Between the shank and the boot bracket of an exoskeleton, one piece must let the foot bend and roll. All heights are from the bending axis. Above, a fork leaves 18 mm between its bushes; their 15 mm pin must not turn in the link, and has a flat facing rearward, 6.7 mm from its axis. A 5 mm dowel crosses the fork 20 mm up, and must stop the shank at 45° back and 65° forward; the fork's floor is 26 mm up. Below, an 8 mm fore-and-aft pin lies 31 mm down, in a bracket pocket 28.3 mm long and 26.4 mm wide, whose rim is 23.5 mm and floor 48 mm down, and whose upright corners are rounded to 3.2 mm. Here the link rolls on two flanged bushes, 10 mm outside, with 1 mm flanges, and must meet the pocket's walls at 20° each way. It carries 700 N standing and twice that on landing, in mud and water. 40 a year.

Two crossed pins only 31 mm apart call for one compact block. It is milled from 7075-T6, 17.7 mm thick, which leaves 0.15 mm at each bush of the fork.

The top is a disc of 22 mm radius, which clears the fork's floor by 4 mm. An arc-shaped notch in its rim lets the dowel travel, and the notch's two ends are the bending stops. An M5 set screw from the rear bears on the pin's flat, so the pin turns only in the fork's bushes.

Lower down the link narrows to 26 mm, and with both bush flanges fits the pocket with 0.15 mm at each end. Its tail reaches 14 mm below the roll pin, and at 20° its corners meet the pocket's walls. Hollows at front and rear, above the pocket, keep the link off the rim's ends as it rolls. Left sharp, the hollows' edges would strike the pocket's rounded corners at about 19°, before the tail reaches the walls, and at 20° would cut 0.24 mm into them. So the four edges where the hollows meet the side faces have a 1 mm chamfer, which clears the corners by 0.4 mm. Landing puts about 9 MPa on the two 10 mm bushes. It is tumbled and anodised.

The model, in FreeCAD:

```python
"""Ankle link."""

import math
import FreeCAD as App
import Part
from FreeCAD import Vector

ROLL_DROP = 31  # ankle roll pin under the flexion pin
ANKLE_RANGE = (-45, 65)
LEAD, END_PLAY = 0.5, 0.15  # lead-in chamfer of bores and shafts; play at each bush of the fork
X, Y = Vector(1, 0, 0), Vector(0, 1, 0)


def polar(radius, degrees, about=(0, 0)):
    return about[0] + radius * math.cos(math.radians(degrees)), about[1] + radius * math.sin(math.radians(degrees))


def heading(a, b):
    return math.degrees(math.atan2(b[1] - a[1], b[0] - a[0]))


KNEE_PIN = 15
FORK_HALF = 17
FORK_BUSH_L = 8
TONGUE = 2 * (FORK_HALF - FORK_BUSH_L - END_PLAY)  # it runs between the ends of the bushes
PIN_SCREW_WAY = {"knee": 45, "ankle": 0}
ANKLE_STOP = 20
ANKLE_STOP_D = 5
HORN_R = 22
ROLL_SEAT = 10
ROLL_HALF = 13
ROLL_TAIL = 14


def chain(runs):
    """A face bounded by runs, (corner,) or (start, middle, end), and by straight lines between them."""
    edges = []
    for run, after in zip(runs, runs[1:] + runs[:1]):
        points = [Vector(x, 0, z) for x, z in run]
        if len(run) == 3:
            edges.append(Part.Arc(*points).toShape())
        if math.dist(run[-1], after[0]) > 1e-6:
            edges.append(Part.makeLine(points[-1], Vector(after[0][0], 0, after[0][1])))
    return Part.Face(Part.Wire(edges))


def belt_runs(wheels):
    ways = [heading(a, b) - math.degrees(math.asin((b[2] - a[2]) / math.dist(a[:2], b[:2]))) for a, b in zip(wheels, wheels[1:] + wheels[:1])]
    runs = []
    for (x, y, r), come, go in zip(wheels, ways[-1:] + ways[:-1], ways):
        turn = (go - come) % 360 if r > 0 else -((come - go) % 360)
        runs.append([polar(r, come - 90 + turn * k / 2, (x, y)) for k in range(3 if r else 1)])
    return runs


def belt(wheels):
    """The outline that runs anticlockwise round circles (x, y, radius); a negative radius is a hollow, 0 a corner."""
    return chain(belt_runs(list(wheels)))


def arc_slot(radius, first, last, width):
    ends, mid = [polar(radius, a) for a in (first, last)], (first + last) / 2
    return chain([[polar(radius + width / 2, a) for a in (first, mid, last)], [polar(width / 2, last + k, ends[1]) for k in (0, 90, 180)],
                  [polar(radius - width / 2, a) for a in (last, mid, first)], [polar(width / 2, first + k, ends[0]) for k in (180, 270, 360)]])


def along_y(face, y0, y1):
    """Extrudes a face in (x, z)."""
    return face.translated(Vector(0, y0, 0)).extrude(Vector(0, y1 - y0, 0))


def drill(shape, points, way, d, depth):
    """Holes into a face that looks that way."""
    for p in points:
        shape = shape.cut(Part.makeCylinder(d / 2, depth, p, way * -1))
    return shape


def sink(shape, points, way, d, across):
    """90 degree countersinks."""
    for p in points:
        shape = shape.cut(Part.makeCone(across / 2, d / 2, (across - d) / 2, p, way * -1))
    return shape


def seat(shape, points, way, d, depth, through=False):
    """H7 bores with their lead-in."""
    shape = drill(shape, points, way, d, depth)
    shape = sink(shape, points, way, d, d + 2 * LEAD)
    if through:
        shape = sink(shape, [p - way * depth for p in points], way * -1, d, d + 2 * LEAD)
    return shape


def pin_screw(joint, radius):
    """A point on the axis of the set screw that holds a joint's pin, from the pin's middle."""
    x, z = polar(radius, PIN_SCREW_WAY[joint])
    return Vector(x, 0, z)


first, last = (90 + a for a in ANKLE_RANGE)
part = along_y(belt([(0, 0, HORN_R), (-ROLL_HALF - 6, -22.5, -6), (-ROLL_HALF, -ROLL_DROP - 8, 0), (-7, -ROLL_DROP - ROLL_TAIL, 0), (7, -ROLL_DROP - ROLL_TAIL, 0), (ROLL_HALF, -ROLL_DROP - 8, 0), (ROLL_HALF + 6, -22.5, -6)]), -TONGUE / 2, TONGUE / 2)
part = part.cut(along_y(arc_slot(ANKLE_STOP, first, last, ANKLE_STOP_D + 0.4), -TONGUE, TONGUE))
for s in (-1, 1):  # a 1 mm chamfer on the hollows' edges, which clears the pocket's rounded corners; the cone starts inside the hollow
    part = sink(part, [Vector(x, s * TONGUE / 2, -22.5) for x in (-ROLL_HALF - 6, ROLL_HALF + 6)], Y * s, 10, 14)
part = seat(part, [Vector(0, TONGUE / 2, 0)], Y, KNEE_PIN, TONGUE, through=True)
part = drill(part, [pin_screw("ankle", HORN_R)], X, 5, HORN_R - 5)
part = seat(part, [Vector(ROLL_HALF, 0, -ROLL_DROP)], X, ROLL_SEAT, 2 * ROLL_HALF, through=True)

result = part.removeSplitter()
Part.show(result)
```
